The loader's mains inlet needs a mounting at the back of the cabinet. The mains plug is pushed in and pulled out there by hand. Take the inlet's vertical centre line, the base plate's top and its rear edge as datum.

- Inlet: IEC 60320 C14 module with switch and fuse, centre 59 mm up. It needs a cut-out of 27.5 x 47.5 mm and M3 screws 20 mm to each side.
- Base plate: anodised aluminium, earthed, with two M3 threads, 11.8 mm in from the rear edge and 12 mm to each side.
- Rear cover: 1.2 mm sheet lying flat against the base's rear edge. Its bay round the inlet is 54 mm wide, open below and 86 mm high. An M3 screw passes through it from outside, on the centre line, 93 mm up.
- Another bracket's foot begins 22.8 mm in from the rear edge.

Quantity: 200 a year. The unit has to meet IEC 61010-1.

An angle of 1.2 mm DC01, laser-cut, bent once and painted, gives a foot for the base and an upright face for the inlet. At 200 a year no tool would pay.

Its outer face is flush with the base's rear edge, so the cover lies flat on both. The face is 60 mm wide and laps the cover's 54 mm bay by 3 mm on each side. It is 99 mm high, 13 mm above the bay's top, so nothing can be reached past the inlet.

The plug pushes on an inlet centred 59 mm above the base. Held only at its foot, the sheet would bend there. A 4.2 mm hole at 93 mm takes a pressed-in M3 nut for the cover's screw, which holds the top as well. The solid strip between this hole and the cut-out is 8 mm high.

The foot is 17.6 mm long and ends 5.2 mm before the next bracket.

A 3.2 mm toothed washer under each foot screw's head bites through the paint. With the heads resting on paint, the panel would be earthed only through the pressed-in nut and the cover's screw, and would lose its earth when the cover comes off. Anodising insulates too, so the base's designer is asked to tap the two M3 threads after anodising, which leaves them bare. The screws then bond the panel to the earthed base.

The part in CadQuery (millimetres):

```python
"""Mains panel.

y = 0 is the inlet's centre line; the base's rear edge lies at x = -343.8 and its top at z = 33. +x points into the cabinet.
"""

import cadquery as cq

CLEAR = {2: 2.4, 2.5: 2.9, 3: 3.4, 4: 4.5, 5: 5.5}  # clearance holes
CLINCH_HOLE = 4.2
SHEET = 1.2
X_BACK = -345
Z_BASE = 25
BASE_T = 8
Z_FLOOR = Z_BASE + BASE_T
BASE_BACK = X_BACK + SHEET
INLET_AT = (-66, 92)  # y in the cabinet, not used here, and z
INLET_CUT_W = 27.5
INLET_CUT_H = 47.5
INLET_SCREWS = (-20, 20)
REAR_PANEL_W = 60
REAR_PANEL_SCREWS = [(-332, y) for y in (12, -12)]  # toothed washers under their heads earth the panel
Z_MAINS_SCREW = INLET_AT[1] + 34

MID = SHEET / 2
PANEL_TOP = Z_MAINS_SCREW + 6
FOOT_END = BASE_BACK + MID + 17
BEND = 2 * SHEET  # outer radius

# Bent sheet
panel = (
    cq.Workplane("XZ")
    .moveTo(BASE_BACK, PANEL_TOP)
    .lineTo(BASE_BACK, Z_FLOOR + BEND)
    .tangentArcPoint((BASE_BACK + BEND, Z_FLOOR), relative=False)
    .lineTo(FOOT_END, Z_FLOOR)
    .lineTo(FOOT_END, Z_FLOOR + SHEET)
    .lineTo(BASE_BACK + BEND, Z_FLOOR + SHEET)
    .tangentArcPoint((BASE_BACK + SHEET, Z_FLOOR + BEND), relative=False)
    .lineTo(BASE_BACK + SHEET, PANEL_TOP)
    .close()
    .extrude(REAR_PANEL_W / 2, both=True)
)

floor_holes = (
    cq.Workplane("XY", origin=(0, 0, Z_FLOOR))
    .pushPoints(REAR_PANEL_SCREWS)
    .circle(CLEAR[3] / 2)
    .extrude(SHEET)
)

back = cq.Workplane("YZ", origin=(BASE_BACK, 0, 0))

# IEC 60320 C14 module
inlet = (
    back.center(0, INLET_AT[1])
    .rect(INLET_CUT_W, INLET_CUT_H)
    .extrude(SHEET)
    .edges("|X")
    .fillet(1)
)
inlet_holes = (
    back.pushPoints([(y, INLET_AT[1]) for y in INLET_SCREWS])
    .circle(CLEAR[3] / 2)
    .extrude(SHEET)
)
clinch_hole = (
    cq.Workplane("YZ", origin=(BASE_BACK, 0, Z_MAINS_SCREW))
    .circle(CLINCH_HOLE / 2)
    .extrude(SHEET)
)

result = panel.cut(floor_holes).cut(inlet).cut(inlet_holes).cut(clinch_hole)
```
